The palm of a robotic hand folds under the little finger, and the tendon that bends this finger must cross the fold's hinge. It does so over this part.

- It sits on the hinge's M3 bolt, in a window 4.5 mm wide between two ears.
- The ears have a radius of 5.75 mm, and the window's end wall is 5.95 mm from the bolt's axis.
- The tendon is a braided line 0.6 mm thick. Its middle runs 5.15 mm from the axis, halfway between the ears.
- The line arrives on a slope of 45° and leaves on one of 16° the other way, so it wraps 61° at most.
- It pulls up to 45 N and must not climb off sideways.
- Used indoors; ten a year.

A line that slid over a fixed edge would wear itself and the edge, so the tendon gets a roller. The two ends of a 61° wrap press it on the bolt with 2 x 45 x sin 30.5° = 46 N. Over a bolt of 3 mm and a length of 4.1 mm that is 3.7 MPa, which a plain printed bore can take.

The drum is 11.2 mm across and 4.1 mm long, so it has 0.2 mm to each ear. A vee groove with its root at 4.8 mm radius puts the line's middle at 5.15 mm. At the rim the groove is about 1.8 mm wide, and its flanks lead the line back to the middle. The bore is 3.3 mm.

It is printed in ABS with its axis upright, in 0.1 mm layers. They run round the groove the same way as the line.

The model, in build123d:

```python
"""Little drum."""

from build123d import *

ADD = Mode.ADD
CUT = Mode.SUBTRACT
PLAY = 0.2  # between printed faces that slide
TENDON = 0.6
FOLD_RADIUS = 5.75
DRUM_GROOVE = 0.6
FOLDS = {"ring": (-12.9, -5.2, 5.2, 12.7, -9), "little": (13.1, 19.8, 24.3, 30.6, 27.5)}  # along the bolt: ear, window, ear; the spring's place
PIN_FREE = 3.3


def spot(frame, x=0.0, y=0.0, z=0.0):
    return (frame * Pos(x, y, z)).position


def heading(frame, x=0.0, y=0.0, z=0.0):
    return spot(frame, x, y, z) - frame.position


FRONTAL = Plane(origin=(0, 0, 0), x_dir=(1, 0, 0), z_dir=(0, -1, 0))  # sketches in x and z


def contour(corners):
    """A sketch through corners (x, y) or (x, y, radius)."""
    points = [c[:2] for c in corners]
    turning = sum(a[0] * b[1] - a[1] * b[0] for a, b in zip(points, points[1:] + points[:1]))
    with BuildSketch() as sketch:
        Polygon(*(points if turning > 0 else points[::-1]), align=None)
        for corner in corners:
            if len(corner) > 2:
                fillet(sketch.vertices().sort_by_distance((*corner[:2], 0))[0], corner[2])
    return sketch.sketch


def round_body(profile, at=Location(), mode=ADD):
    """A profile (radius, z) revolved about the frame's z."""
    revolve(at * FRONTAL.location * contour(profile), axis=Axis(at.position, heading(at, z=1)), mode=mode)


def line_groove(radius, middle, at=Location(), line=TENDON):
    """A vee groove that carries a line at this radius."""
    root = radius - line / 2 - 0.05
    round_body([(root, middle - 0.35), (root + 1.5, middle - 1.4), (root + 1.5, middle + 1.4), (root, middle + 0.35)], at, CUT)


radius = FOLD_RADIUS
ears = FOLDS["little"]

length = ears[2] - ears[1] - 2 * PLAY
with BuildPart() as drum:
    Cylinder(radius - 0.15, length)
    chamfer(drum.edges().filter_by(GeomType.CIRCLE), 0.3)
    line_groove(radius - DRUM_GROOVE, 0)
    Hole(PIN_FREE / 2)

result = drum.part
```
